- Keeps a long, thin welded bellows from buckling sideways as a vacuum valve's shaft moves 36 mm. It travels with the shaft.
- Datum: the rear face of the shaft's weld lip, where the bellows starts.
- Shaft: steel, 12.08 mm in diameter for the first 10 mm, then 11.97 mm.
- Bellows: steel folds 0.08 mm thick, 14 mm inside. 29 mm long with the valve open, 65 mm closed.
- The bellows' far end is welded to a fixed flange with a 14.5 mm bore. Air in the folds breathes through this bore.
- With the valve open, a shaft bush begins 49 mm from the datum, 2 mm inside its 14 mm bore.
- The guide goes in last, over the shaft's free end and through flange and bellows.
- Surroundings: air, 150 °C bake, one million cycles between services.
- Two per valve, 800 a year.

A sleeve must fit between a 12 mm shaft and 14 mm folds, and touch the folds without harming them.

- **Material:** PEEK, turned. It bears the bake and is much softer than the steel folds that slide on it.
- **Diameter:** 13.6 mm leaves 0.2 mm a side to the folds, and a 0.45 mm ring in the flange's bore for the air. The wall is 0.8 mm.
- **Length:** 48 mm. Closed, only 65 - 48 = 17 mm of bellows is unsupported; open, the sleeve ends 1 mm short of the bush.
- **Hold:** the 12.0 mm bore is pressed on the 12.08 mm seat and slides freely over the rest of the shaft. PEEK grows about 0.00003 per kelvin more than steel, so a bake takes 130 x 12 x 0.00003 = 0.05 mm of the 0.08 mm grip. Whether it still holds after many bakes must be tested.
- **Ends:** the bore is chamfered to start on the seat. The free end tapers by 0.3 mm over 1.5 mm, so that passing folds don't catch. The seat end goes through the bellows first, and a square outer edge, only 0.2 mm clear of the folds, could catch and bend one. So this end has the same outside taper, 0.3 mm over 1.5 mm, and enters 0.5 mm clear; that leaves a face 0.2 mm wide around the bore's chamfer.

The part in CadQuery (millimetres):

```python
"""Bellows guide."""

import cadquery as cq

BURR = 0.3
LEAD = 1.5  # length of the outside taper at each end
SHAFT_D = 12
GUIDE_D = 13.6
GUIDE_L = 48

# half section: x is the radius, y the height
guide = (
    cq.Workplane("XZ")
    .polyline(
        [
            (SHAFT_D / 2 + BURR, 0),
            (GUIDE_D / 2 - BURR, 0),  # this end goes through the bellows first
            (GUIDE_D / 2, LEAD),
            (GUIDE_D / 2, GUIDE_L - LEAD),
            (GUIDE_D / 2 - BURR, GUIDE_L),
            (SHAFT_D / 2, GUIDE_L),
            (SHAFT_D / 2, BURR),
        ]
    )
    .close()
    .revolve(360, (0, 0, 0), (0, 1, 0))
)

result = guide
```
